This threaded ring clamps a swivelling coolant nozzle into a steel tool holder. Slackened, it lets the nozzle tilt; tightened, it holds the aim and presses the nozzle onto its seat. Depths are from the flat floor round the threaded hole.

- Hole: M8 × 0.5, tapped 3.6 mm deep, the tap's lead included.
- Nozzle: a 5.5 mm ball, centred 3.15 mm deep on a conical seat.
- A 3 mm pipe stands in the ball and points out through the ring, up to 20° off axis each way.
- The ring is turned with the pipe in place, by a tubular key slid over it.
- The recess round the hole is 11 mm wide.
- Coolant at 20 bar lifts the ball with about 36 N.
- Made 1,500 times a year; opened often, in coolant and chips.

The tilted pipe decides the inside. At 20° its edge reaches 2.27 mm from the axis at the throat, so the throat is 4.6 mm across, and above it the mouth flares at 20° to 5.9 mm.

Below, a cone of 30° half angle touches the ball 1.375 mm above its centre, on a circle 4.76 mm across, just outside the throat.

The ring is 3 mm long and stands 0.5 mm proud when tight, which leaves 2.5 mm in the hole: just over four full turns of the fine thread, after the end chamfer. That thread is shallow too, and keeps about 0.7 mm of wall beside the flare.

A slot 1.5 mm wide and 1.2 mm deep across the top takes the tubular key. With walls this thin and frequent use, I want strong steel, so it is turned from quenched and tempered 42CrMo4 bar, then slotted and blackened.

The model, in FreeCAD:

```python
"""Nozzle ring. Threaded M8 x 0.5; z = 0 is its top."""

from math import radians, sin, tan
import FreeCAD as App
import Part
from FreeCAD import Vector

EDGE = 0.3
NOZZLE_D, NOZZLE_SUNK, AIM = 5.5, 3.15, 20
GLAND_D = 8
GLAND_L = 3
GLAND_PROUD = 0.5
GLAND_MOUTH, FLARE_L = 4.6, 1.8  # the flared mouth clears the tilted pipe
SLOT_W, SLOT_DEPTH = 1.5, 1.2  # for a tubular key, which slides over the soft pipe before that is bent to the tool
CONE = 30  # half angle of seat and clamping cone
GLAND_APEX = GLAND_PROUD + NOZZLE_SUNK - NOZZLE_D / 2 / sin(radians(CONE))
FLARE_R = GLAND_MOUTH / 2 + FLARE_L * tan(radians(AIM))

mouth, slope = GLAND_MOUTH / 2, tan(radians(CONE))
section = [
    (FLARE_R, 0),
    (mouth, -FLARE_L),
    (mouth, -GLAND_APEX - mouth / slope),
    ((GLAND_L - GLAND_APEX) * slope, -GLAND_L),
    (GLAND_D / 2 - EDGE, -GLAND_L),
    (GLAND_D / 2, -GLAND_L + EDGE),
    (GLAND_D / 2, -EDGE),
    (GLAND_D / 2 - EDGE, 0),
]
profile = Part.makePolygon([Vector(x, 0, z) for x, z in section + section[:1]])
ring = Part.Face(profile).revolve(Vector(0, 0, 0), Vector(0, 0, 1), 360)
slot = Part.makeBox(GLAND_D + 1, SLOT_W, SLOT_DEPTH,
                    Vector(-(GLAND_D + 1) / 2, -SLOT_W / 2, -SLOT_DEPTH))

result = ring.cut(slot)
Part.show(result)
```
